- Fixes a thin plastic dome to a drone's hub plate. Each dome half weighs under 0.2 kg and has three fixings.
- Datum: the dome's upright axis and the plate's top face.
- Dome: ASA sheet, 1.1 mm thick. Its rim ends 3 mm above the plate, where the inside radius is 235.4 mm. From there the inside narrows upward in a 3° cone to 19 mm above the plate, and then becomes a ball.
- Plate: 2 mm thick, with an ear 28 mm wide that reaches to radius 228.
- An M4 x 10 screw comes up through the ear at radius 220, into a melted-in insert 5 mm across and 6 mm long.
- The dome's outside must stay free of screws.
- Sun, showers and propeller wash. 240 yearly.

Nothing may show outside, so the dome has to be glued to something that takes the screw. I print that piece in ASA, the dome's own plastic, because solvent glue then joins the two. It is printed solid, since the insert needs material to melt into.

The back follows the cone inside the dome, with 0.05 mm left for glue. It is 24 mm wide and 18 mm high, so the joint has area well above the rim. Toward the hub the lug steps down to 10 mm, enough to cover the insert's hole.

That hole is 8.5 mm deep, because the screw reaches 8 mm past the plate. It is 4.6 mm across, 0.4 mm less than the insert. A hole of the insert's own 5 mm would leave no plastic for the insert to melt into: it would slip out and let the dome go. At 4.6 mm the hole still clears the M4 screw's end. The foot stands on the ear and holds the dome's thin rim 3 mm clear of it, so the rim neither carries load nor chafes.

The model, in CadQuery:

```python
"""Dome lug. Glued inside the dome's rim; it stands on an ear of the lower plate.
z = 0 is the middle of the dome's ball, 7 mm above the plate's top face."""

from math import cos, radians, sin, tan
import cadquery as cq

ARM_Z = 626  # arm axes above the floor
HUB_T = 2
CLAMP_H = 21  # from the arm axes down to the plate's top face
LOWER_Z = ARM_Z - CLAMP_H - HUB_T
DOME_R = 236
DOME_Z = 612
DOME_DRAFT = 3
DOME_WALL = 1.1
DOME_LUG_R, DOME_LUG_W, DOME_LUG_H, INSERT_L = 220, 24, 18, 6
INSERT_HOLE = 4.6  # the insert is 5 across and melts into the difference


def polar(r, angle):
    a = radians(angle)
    return r * cos(a), r * sin(a)


def dome_section(r, rim):
    """A ball of radius r that runs out in a cone of the forming tool's draft, down to rim; heights from the ball's middle."""
    x, z = polar(r, DOME_DRAFT)
    low = rim - DOME_Z
    foot = x + (z - low) * tan(radians(DOME_DRAFT))
    return (
        cq.Workplane("XZ")
        .polyline([(0, r), (0, low), (foot, low), (x, z)])
        .threePointArc(polar(r, (90 + DOME_DRAFT) / 2), (0, r))
        .close()
    )


floor = LOWER_Z + HUB_T
side = [(DOME_LUG_R - 7, 0), (DOME_R, 0), (DOME_R, DOME_LUG_H), (DOME_LUG_R + 6, DOME_LUG_H), (DOME_LUG_R + 3, 10), (DOME_LUG_R - 7, 10)]

# the half turn keeps the dome's seam away from the lug
dome = (
    dome_section(DOME_R - DOME_WALL - 0.05, floor)
    .revolve(360, (0, 0, 0), (0, 1, 0))
    .rotate((0, 0, 0), (0, 0, 1), 180)
)
insert_hole = (
    cq.Workplane("XY", origin=(DOME_LUG_R, 0, floor - DOME_Z))
    .circle(INSERT_HOLE / 2)
    .extrude(INSERT_L + 2.5)
)
lug = (
    cq.Workplane("XZ", origin=(0, 0, floor - DOME_Z))
    .polyline(side)
    .close()
    .extrude(DOME_LUG_W / 2, both=True)
    .intersect(dome)
    .cut(insert_hole)
)

result = lug
```
